Please design the frame of a small two-jaw gripper, 800 a year, for indoor use. Datum: the middle of its top face, X along the jaw travel.

An actuator's round nose, 15 mm in diameter and 9 mm long, enters from above. Hold it by friction at any angle, using a 3 mm hex key. Below it, a slider 11.8 x 11.1 mm rises to 13.8 mm under the datum, on an 8 mm piston rod from the nose.

Two 5 h5 rods, 39 mm long, lie along X, 23 mm down at Y = ±9. Each end carries up to 200 N. Jaws 25 mm deep slide on them, tops 15 mm down, and must stop with their outer faces at X = ±17. Fingers 10 mm wide, centred on Y, stand outside those faces from 18 mm down.

Stay within 45 x 30 mm and above the jaws' soles, 35 mm down.

The frame needs a clamp above and two rod supports below, so it is an inverted U, milled from 7075 bar. The legs stand 34 mm apart and stop the jaws. Each has a window 10.6 mm wide for the finger.

The bridge is 14.5 mm thick: an 11 mm socket bored 15 H7, then an 11 mm hole for the piston rod, with an 18 mm relief for the raised slider. An upright slit and an M4 screw close the socket. A level slit makes the rear half a tongue, so clamping doesn't bend the bridge and upset the rods. The slits are cut last, so the block is still stiff for boring and reaming.

Beside each rod the leg is only about 1 mm thick, too thin for a lasting press fit. The rods are bonded in 5.02 mm reamed seats, against a 0.6 mm shoulder in the right leg. Past the rod's end chamfer about 2.1 mm of seat bears, so 200 N gives 200 / (5 x 2.1) = 19 MPa.

The part in CadQuery (millimetres):

```python
"""Body. Origin: the middle of the top face."""

import cadquery as cq

DEPTH = 25                      # body and jaws, front to rear
EDGE = 0.3                      # broken edges and lead-ins
M4 = 4
M4_CLEAR = 4.5
M4_SINK = 4.6                   # countersink at a thread's mouth
BODY_LENGTH = 40
BODY_HEIGHT = 27
BRIDGE = 14.5                   # solid part above the jaws
CHANNEL = 34                    # between the legs, which stop the opening jaws
CHANNEL_RADIUS = 0.5
WINDOW, WINDOW_HEIGHT = 10.6, 10  # way for the finger through each leg
SOCKET = 15                     # 15 H7, takes the actuator's nose
SOCKET_DEPTH = 11
SOCKET_LEAD = 0.5
ROD_WAY = 11                    # lets the piston rod through
RELIEF, RELIEF_DEPTH = 18, 1.5  # room for the raised slider
SLIT = 2                        # upright slit, as deep as the socket
TONGUE_SLIT = 1                 # level slit that frees the rear half as a clamping tongue
TONGUE_SAW = 40                 # the level slit runs out in this saw's arc
CLAMP_X, CLAMP_DROP = 15, 4.5   # clamp screw, from the socket's axis and below the top
CLAMP_SEAT, CLAMP_SEAT_DEPTH = 7.4, 4  # counterbore in the rear face
ROD_PITCH = 18
ROD_DROP = 23                   # below the top
ROD_SEAT = 5.02                 # reamed H7: 0.02 to 0.04 of gap for the retaining compound
ROD_MOUTH, MOUTH_ANGLE = 6.8, 120  # lead-in and well for the compound in the left leg; it just nicks the leg's edge
ROD_SHOULDER = 0.6              # left unreamed in the right leg; the rod's chamfer lands on it
ROD_VENT = 4.5                  # through the shoulder: takes the compound, and a drift for service
FINE_EDGE = 0.2

leg_end = -BODY_HEIGHT
bottom = cq.Workplane("XY", origin=(0, 0, leg_end))

# U-shaped block
body = (
    bottom.box(BODY_LENGTH, DEPTH, BODY_HEIGHT, centered=(True, True, False))
    .cut(bottom.box(CHANNEL, DEPTH, BODY_HEIGHT - BRIDGE, centered=(True, True, False)))
    .edges("|Y").edges(">>Z[1]").fillet(CHANNEL_RADIUS)
    .edges("|Y and (>Z or <Z)").chamfer(EDGE)
    .faces("<Y or >Y").edges().chamfer(EDGE)
)

# Finger windows
body = body.cut(
    bottom.box(BODY_LENGTH, WINDOW, 2 * WINDOW_HEIGHT).edges("|X").fillet(CHANNEL_RADIUS)
)

# Socket, way for the piston rod, room for the slider
body = (
    body.copyWorkplane(cq.Workplane("XY"))
    .cskHole(SOCKET, SOCKET + 2 * SOCKET_LEAD, 90, SOCKET_DEPTH)
    .copyWorkplane(cq.Workplane("XY"))
    .hole(ROD_WAY)
    .cut(cq.Workplane("XY", origin=(0, 0, -BRIDGE)).circle(RELIEF / 2).extrude(RELIEF_DEPTH))
)

# Seats of the guide rods: through the left leg, and up to a shoulder in the right one
left = cq.Plane((-BODY_LENGTH / 2, 0, -ROD_DROP), (0, 1, 0), (-1, 0, 0))
right = cq.Plane((BODY_LENGTH / 2, 0, -ROD_DROP), (0, 1, 0), (1, 0, 0))
body = (
    body.copyWorkplane(cq.Workplane(left))
    .rarray(ROD_PITCH, 1, 2, 1)
    .cskHole(ROD_SEAT, ROD_MOUTH, MOUTH_ANGLE, BODY_LENGTH - ROD_SHOULDER)
    .copyWorkplane(cq.Workplane(right))
    .rarray(ROD_PITCH, 1, 2, 1)
    .cskHole(ROD_VENT, ROD_VENT + 2 * FINE_EDGE, 90, ROD_SHOULDER)
)

# Clamp screw: thread in the front half, counterbore in the tongue
body = (
    body.copyWorkplane(cq.Workplane("XZ", origin=(CLAMP_X, -DEPTH / 2, -CLAMP_DROP)))
    .cskHole(M4, M4_SINK, 90, DEPTH / 2)
    .copyWorkplane(cq.Workplane("ZX", origin=(CLAMP_X, DEPTH / 2, -CLAMP_DROP)))
    .cboreHole(M4_CLEAR, CLAMP_SEAT, CLAMP_SEAT_DEPTH, DEPTH / 2)
)

# Upright slit, its edges broken on the top and on the end
vee = SLIT / 2 + EDGE
body = (
    body.cut(
        cq.Workplane("XY", origin=(0, 0, -SOCKET_DEPTH))
        .box(BODY_LENGTH / 2, SLIT, SOCKET_DEPTH, centered=(False, True, False))
    )
    .cut(
        cq.Workplane("YZ")
        .polyline([(-vee, 0), (0, -vee), (vee, 0)]).close()
        .extrude(BODY_LENGTH / 2)
    )
    .cut(
        cq.Workplane("XY", origin=(BODY_LENGTH / 2, 0, 0))
        .polyline([(0, vee), (-vee, 0), (0, -vee)]).close()
        .extrude(-SOCKET_DEPTH + TONGUE_SLIT)
    )
)

# Level slit under the tongue
body = body.cut(
    cq.Workplane("XY", origin=(SOCKET / 2, (TONGUE_SAW - SLIT) / 2, -SOCKET_DEPTH))
    .moveTo(0, -TONGUE_SAW / 2)
    .lineTo(BODY_LENGTH, -TONGUE_SAW / 2)
    .lineTo(BODY_LENGTH, TONGUE_SAW / 2)
    .lineTo(0, TONGUE_SAW / 2)
    .threePointArc((-TONGUE_SAW / 2, 0), (0, -TONGUE_SAW / 2))
    .close()
    .extrude(TONGUE_SLIT)
)

result = body
```
